This part closes a screw lift at its top, inside a sheet-metal column whose width may vary by a millimetre or two. The screw's axis is the datum, with y toward the lift's load. Two 35 mm guide shafts end below at x ±130, y = −8, tapped M10. The screw's bearing housing sits on top with a 56 mm spigot and four M6 screws on a 65 mm circle. A motor 90 mm square hangs through at y = −120.8 and shifts 4 mm for belt tension; its bridge takes M6 screws at x ±76, y = −120.8 ±30. Column walls stand at x ±223 and y = 63. Two M6 screws hold the column's cap at x ±195, y = −115, and a rubber buffer M6 hangs at x = 70, y = 34. Cables rise at x ±150, y = −85. Eight slotted cleats on the walls lie on the plate and take M6 screws at x ±199, y = 7 and −148, and at x ±75 and ±185, y = 39. The screw loads it with up to 1,400 N. Quantity: 120 a year.

The plate must keep shafts and screw parallel and hang free of an uneven column. I cut it by laser from 15.88 mm 6061-T6 and then mill the seats, with masked anodising.

The shafts enter 35 mm seats, 8 mm deep, and are pulled in by M10 screws. A 56 mm bore takes the bearing housing. All these are milled in one setting, which gives the distances.

The outline is 430 × 230 mm. That leaves 8 mm to the walls, so the lift can be set plumb before it is fixed to them. A 98 mm wide notch, open toward the door, lets the motor hang through with 4 mm on each side and slide for belt tension. Two 50 mm holes pass the cables.

The weakest section is at the screw, where notch and bore leave 66 mm. Between shafts 260 mm apart, 1,400 N gives 1,400 × 260 / 4 / (66 × 15.88² / 6) = 33 MPa, which is low for this alloy.

One spot is too thin as drawn. The buffer's thread and the nearest cleat's lie 5 mm apart in x and in y, so √(5² + 5²) − 6 leaves only about 1 mm between two M6 threads. The buffer's hole must move to x = 50, still over the lift's carriage, which leaves √(25² + 5²) − 6 = 19 mm.

The part in build123d (millimetres):

```python
"""Head plate, underside at z = 0. Here y = 0 is the outer face of the column's wall toward the load; the screw's axis stands at x = 0, y = -65."""

from build123d import *

X, Y, Z = Vector(1, 0, 0), Vector(0, 1, 0), Vector(0, 0, 1)
CUT, LOW = Mode.SUBTRACT, (Align.CENTER, Align.CENTER, Align.MIN)


def grid(xs, ys, zs):
    """A hole pattern: every x with every y and every z."""
    xs, ys, zs = [v if isinstance(v, (tuple, list)) else [v] for v in (xs, ys, zs)]
    return [Vector(x, y, z) for x in xs for y in ys for z in zs]


def pair(half, middle=0):
    return (middle - half, middle + half)


def ring(circle, count, z, start=45):
    return [Vector(circle / 2, 0, z).rotate(Axis.Z, start + 360 * k / count) for k in range(count)]


def shifted(points, by):
    return [Vector(p) + by for p in points]


WALL = 1.9
HEAVY = 3.04
T13 = 12.7
T16 = 15.88
FREE = {3: 3.4, 4: 4.5, 5: 5.5, 6: 6.6, 8: 9, 10: 11}
BASE_Z = 110
BASE_TOP = BASE_Z + T13
COLUMN_W = 450
HALF = COLUMN_W / 2
CAP_TIES = grid(pair(195), -180, 0)
LIFT_Y, GUIDE_D, GUIDE_X, GUIDE_L, GUIDE_SEAT = -65, 35, 130, 970, 8
FOOT_PLATE_TOP = BASE_TOP + T16
HEAD_Z = FOOT_PLATE_TOP + GUIDE_L - 2 * GUIDE_SEAT
HEAD_TOP = HEAD_Z + T16
HEAD_GAP, CLEAT_SCREW = 10, Vector(0, 24, HEAVY)  # the head plate hangs clear of the walls, in slotted cleats
CLEATS = ([Plane((s * (HALF - WALL), y, HEAD_TOP), s * Y, Z) for s in (-1, 1) for y in (-58, -213)]
          + [Plane((x, -WALL, HEAD_TOP), -X, Z) for x in pair(185) + pair(75)])
BUSH_H = 26
LIFT_BUSH_H = 34
CARRIAGE_BACK = LIFT_Y + BUSH_H
GUIDES = grid(pair(GUIDE_X), CARRIAGE_BACK - LIFT_BUSH_H, 0)
BUFFER_X = 70
HEAD_CABLE_WAY = 150
SPIGOT_D = 56
HOUSING_SCREWS = ring(65, 4, 0)
LIFT_CENTRES = 120.8
BRIDGE_SCREWS = grid(pair(76), pair(30), HEAVY)


def bosses(d, points, way, length, mode=Mode.ADD):
    with Locations(*[Plane(p, z_dir=way) for p in points]):
        Cylinder(d / 2, length, align=LOW, mode=mode)


def drilled(d, points, way, depth):
    bosses(d, points, way, depth, CUT)


def prism(plane, corners, amount, mode=Mode.ADD):
    """Extrudes an outline along the plane's normal; a third number rounds that corner."""
    with BuildSketch(plane) as outline:
        with BuildLine():
            Polyline(*[c[:2] for c in corners], close=True)
        make_face()
        for x, y, radius in [c for c in corners if len(c) == 3]:
            fillet(outline.vertices().sort_by_distance((x, y, 0))[0], radius)
    extrude(outline.sketch, amount, dir=plane.z_dir, mode=mode)


half = HALF - HEAD_GAP
with BuildPart() as plate:
    prism(Plane.XY, [(-half, -240, 5), (-49, -240, 5), (-49, -132, 10), (49, -132, 10), (49, -240, 5), (half, -240, 5),
                     (half, -HEAD_GAP, 5), (-half, -HEAD_GAP, 5)], T16)
    drilled(50, grid(pair(HEAD_CABLE_WAY), -HEAD_CABLE_WAY, 0), Z, T16)  # cable ways
    drilled(FREE[6], CAP_TIES, Z, T16)
    drilled(GUIDE_D, GUIDES, Z, GUIDE_SEAT)
    drilled(FREE[10], GUIDES, Z, T16)
    drilled(SPIGOT_D, [(0, LIFT_Y, 0)], Z, T16)
    drilled(6, shifted(HOUSING_SCREWS, Y * LIFT_Y) + shifted(BRIDGE_SCREWS, (0, LIFT_Y - LIFT_CENTRES, -HEAVY)), Z, T16)
    drilled(6, [(BUFFER_X, CARRIAGE_BACK + T16 / 2, 0)], Z, T16)
    drilled(6, [cleat.from_local_coords(CLEAT_SCREW) - Z * HEAD_Z for cleat in CLEATS], -Z, HEAVY + T16)

result = plate.part
```
